Design the spring that grips one copper wire, 0.5 to 4 mm², in a terminal. Y runs out from the transformer's core, Z up.

It works inside a metal U with its back wall at Y 12.6 (up to Z 18.5), front wall at Y 29 (up to Z 24) and floor at Z 14. The wire comes down along the front wall and must hold against a 60 N pull upwards. Two plastic pegs of 3 mm diameter can locate the spring, at Y 16.9, Z 27.9 and at Y 14.7, Z 22. Above, a hollow of 3.1 mm radius about Y 15.6, Z 27.8 takes thrust. The space is 5.3 mm wide.

To release, a nose of 0.8 mm radius at Y 23.1 moves down 3.4 mm from Z 25.6, with no more than 40 N. The clamp must then be 3 mm open. A rest under the strip ends the stroke: its top is flat at Z 21.9 from Y 19.8 to 22.2, behind the nose, and rounds down at both ends with 1.3 mm radius. 280,000 a year, in air at 40 °C.

A wire pulled upwards should tighten its own clamp, so the blade slopes down at 55 degrees and meets the wire with its edge. A 20 degree bevel sharpens that edge. With no wire it reaches the front wall.

From there the strip runs back through a nearly flat tread, 5 degrees, where the nose presses, and a 45 degree leg to a loop of 2.5 mm inside radius. The loop fits round the upper peg and under the hollow, which takes the pull. A straight heel overlaps the back wall by 3.3 mm.

The strip is 301 stainless, 0.5 x 5 mm, hard rolled to 1,700 MPa and stress relieved after forming. Fully open it is estimated to bear 1,420 MPa at 32 N; both figures, and the grip, need a trial. Inside radii of 2 mm or more, four thicknesses, let such hard strip bend without cracking.

The part in CadQuery (millimetres):

```python
"""Clamp spring. The origin is the centre of its loop, at the brief's Y 15.6, Z 27.8."""

from math import cos, radians, sin, tan
import cadquery as cq

BAR_BACK = 12.6
BAR_FRONT = 29
SPRING_T = 0.5
SPRING_W = 5
SPRING_R = 2.5
SPRING_HEEL = 12.6
KNEE_R = 2
LEG_ANGLE, LEG_L, TREAD_ANGLE, TREAD_L, BLADE_ANGLE, BLADE_BEVEL = 45, 6.1, 5, 3.4, 55, 20
LOOP_R = SPRING_R + SPRING_T
LOOP_Y = BAR_BACK + LOOP_R


def on_leg(angle, out, along):
    """A step (Y, Z) on a part of the spring that slopes down at this angle: out across it, then along it."""
    a = radians(angle)
    return cq.Vector(out * sin(a) + along * cos(a), out * cos(a) - along * sin(a))


def mitre(angle0, angle1):
    """The step (Y, Z) from the middle of the strip to its outer corner, where its slope changes."""
    return on_leg((angle0 + angle1) / 2, SPRING_T / 2 / cos(radians(angle1 - angle0) / 2), 0)


def bend(point):
    """The edge across the spring at this point (Y, Z)."""
    return cq.selectors.NearestToPointSelector((0, point.x, point.y))


LEG_ROOT = on_leg(LEG_ANGLE, SPRING_R + SPRING_T / 2, 0)
HOLLOW = LEG_ROOT + on_leg(LEG_ANGLE, 0, LEG_L)
KNEE = HOLLOW + on_leg(TREAD_ANGLE, 0, TREAD_L)
BLADE_L = (BAR_FRONT - LOOP_Y - (KNEE + on_leg(BLADE_ANGLE, SPRING_T / 2, 0)).x) / cos(radians(BLADE_ANGLE))

hollow_step = mitre(LEG_ANGLE, TREAD_ANGLE)
knee_step = mitre(TREAD_ANGLE, BLADE_ANGLE)
hollow_top, hollow_under = HOLLOW + hollow_step, HOLLOW - hollow_step
knee_top, knee_under = KNEE + knee_step, KNEE - knee_step

edge = KNEE + on_leg(BLADE_ANGLE, SPRING_T / 2, BLADE_L)
# bevelled, to bite into a wire that is pulled
bevel_end = KNEE + on_leg(BLADE_ANGLE, -SPRING_T / 2, BLADE_L - SPRING_T * tan(radians(BLADE_BEVEL)))

spring = (
    cq.Workplane("YZ")
    .moveTo(-LOOP_R, -SPRING_HEEL)
    .lineTo(-LOOP_R, 0)
    .threePointArc((0, LOOP_R), on_leg(LEG_ANGLE, LOOP_R, 0))
    .polyline(
        [hollow_top, knee_top, edge, bevel_end, knee_under, hollow_under, on_leg(LEG_ANGLE, SPRING_R, 0)],
        includeCurrent=True,
    )
    .threePointArc((0, SPRING_R), (-SPRING_R, 0))
    .lineTo(-SPRING_R, -SPRING_HEEL)
    .close()
    .extrude(SPRING_W / 2, both=True)
)
spring = spring.edges("|X").edges(bend(hollow_top) + bend(knee_under)).fillet(KNEE_R)
spring = spring.edges("|X").edges(bend(hollow_under) + bend(knee_top)).fillet(KNEE_R + SPRING_T)

result = spring
```
